Each pole of a 250 A breaker opens and closes between two small facing tips, one on a fixed copper bar and one on a swinging copper arm. One tip design is wanted for both.

- Seat on the arm: a flat 10 mm wide and 8.3 mm long. The fixed bar is 20 mm wide.
- Joint to the copper: must carry 250 A continuously and survive the heat of an arc.
- Contact force: about 28 N when closed.
- Duty: breaks up to 20 kA at 380 V.
- Wear: the arm's spring follows about 3.3 mm of wear, both tips together.
- Cost: the contact metal is the main expense, at 180,000 tips a year.

The tip must conduct, resist arc wear and take a brazed joint. Silver-nickel does all three and brazes directly to copper, without a backing layer. It is pressed from powder and sintered, which wastes little silver, so the shape is a plain prism with no undercut.

The face is 10 × 8 mm, nearly the most that the arm's flat will carry, with 1 mm corner radii. The thickness is 2.5 mm. After 3.3 mm of shared wear, each tip still has about 0.8 mm over its braze when the spring runs out of travel. One tip weighs about 2 g (198 mm³ at 10 g/cm³).

Using one grade on both sides keeps a single press tool. It gives up a graphite-bearing grade on the fixed side, which would weld less readily.

CAD program (build123d, mm):

```python
"""Contact tip."""

from build123d import *

TIP = 10
TIP_T = 2.5


def outline(*corners, holes=()):
    """A plate's face from its corners (x, y, radius) and holes (x, y, diameter); a Vector may stand for x, y."""
    def point(item):
        return Vector(*item[:-1])
    with BuildSketch() as face:
        with BuildLine():
            FilletPolyline([point(c) for c in corners], radius=[c[-1] for c in corners], close=True)
        make_face()
        for hole in holes:
            with Locations(point(hole)):
                Circle(hole[-1] / 2, mode=Mode.SUBTRACT)
    return face.sketch


def mirrored(*corners):
    """The corners of one half and their mirror image about the y axis."""
    return [*corners, *[(-x, y, r) for x, y, r in reversed(corners)]]


face = outline(*mirrored((TIP / 2, -4, 1), (TIP / 2, 4, 1)))
thickness = TIP_T

with BuildPart() as piece:
    extrude(face, thickness)

result = piece.part
```
